- Two nested setting springs push up on a regulator's rubber diaphragm; this part spreads their force and clamps the diaphragm's middle.
- Datum: the diaphragm's underside, heights down from it.
- Relief seat: comes from above through the diaphragm, with an M10 × 1 male thread reaching 9 mm down. Relief air leaves through its 3 mm hole and must get out below.
- Main spring: 46 mm outside, 32 mm inside, 2.7 kN at most.
- Inner spring: 30 mm outside, 20 mm inside, 1.6 kN at most. The two must stay concentric.
- Bonnet: 63 mm mouth. The diaphragm's fold, 5 mm wide, hangs between it and this part and rolls on both.
- Eight ribs in the bonnet, their tops 5 mm down and starting at 49 mm diameter, must stop the diaphragm after it has sunk 1 mm.
- Vented room with oily air, 5 to 50 °C; 3,000 a year.

Everything here is round about one axis, so the plate is turned from bar. Free-cutting steel suits that and takes the spring ends' pressure; zinc protects it in the vented room.

The disc is 52 mm wide. That leaves 5.5 mm to the bonnet's mouth for the fold, and still overlaps the ribs, which start at 49 mm. A disc only as wide as the 46 mm spring would slip between them. It is 4 mm thick, so its underside meets the ribs after 1 mm of sinking. The upper edge is rounded to 1.5 mm, because the diaphragm rolls over it under pressure.

Below the disc, a 31 mm step centres the main spring and a 19 mm spigot the inner one, each with 0.5 mm to spare all round. The spigot also makes the middle 9 mm high. The M10 × 1 thread runs right through it, which gives 9 mm of thread where the disc alone would give 4 mm, and leaves the relief air a free way out.

The model, in FreeCAD:

```python
"""Diaphragm plate, drawn upside down: z = 0 is the diaphragm's underside, and z counts down from there."""

import FreeCAD as App
import Part
from FreeCAD import Vector

RELIEF_THREAD_D = 10
PLATE_D = 52
PLATE_T = 4
STEP_D = 31
STEP_H = 1.5
SPIGOT_D = 19
SPIGOT_H = 5


def rounded(solid, radius, *corners):
    """The turned solid with its circular edges at the corners (r, z) rounded."""
    edges = [e for e in solid.Edges if isinstance(e.Curve, Part.Circle)
             and any(abs(e.Curve.Radius - r) < 1e-4 and abs(e.Curve.Center.z - z) < 1e-4 for r, z in corners)]
    return solid.makeFillet(radius, edges)


# The room of a female thread, tapped through, with the chamfer in front of it
socket = Part.makeCylinder(RELIEF_THREAD_D / 2, PLATE_T + SPIGOT_H).fuse(
    Part.makeCone(RELIEF_THREAD_D / 2 + 0.3, RELIEF_THREAD_D / 2, 0.3))

# A disc on z = 0; its step centres the main spring, its spigot the inner one.
plate = Part.makeCylinder(PLATE_D / 2, PLATE_T).multiFuse([
    Part.makeCylinder(STEP_D / 2, STEP_H, Vector(0, 0, PLATE_T)),
    Part.makeCylinder(SPIGOT_D / 2, SPIGOT_H - 1 - STEP_H, Vector(0, 0, PLATE_T + STEP_H)),
    Part.makeCone(SPIGOT_D / 2, SPIGOT_D / 2 - 1, 1, Vector(0, 0, PLATE_T + SPIGOT_H - 1)),
]).removeSplitter()
plate = rounded(plate, 1.5, (PLATE_D / 2, 0))
plate = rounded(plate, 0.5, (STEP_D / 2, PLATE_T), (SPIGOT_D / 2, PLATE_T + STEP_H))

result = plate.cut(socket).removeSplitter()
Part.show(result)
```
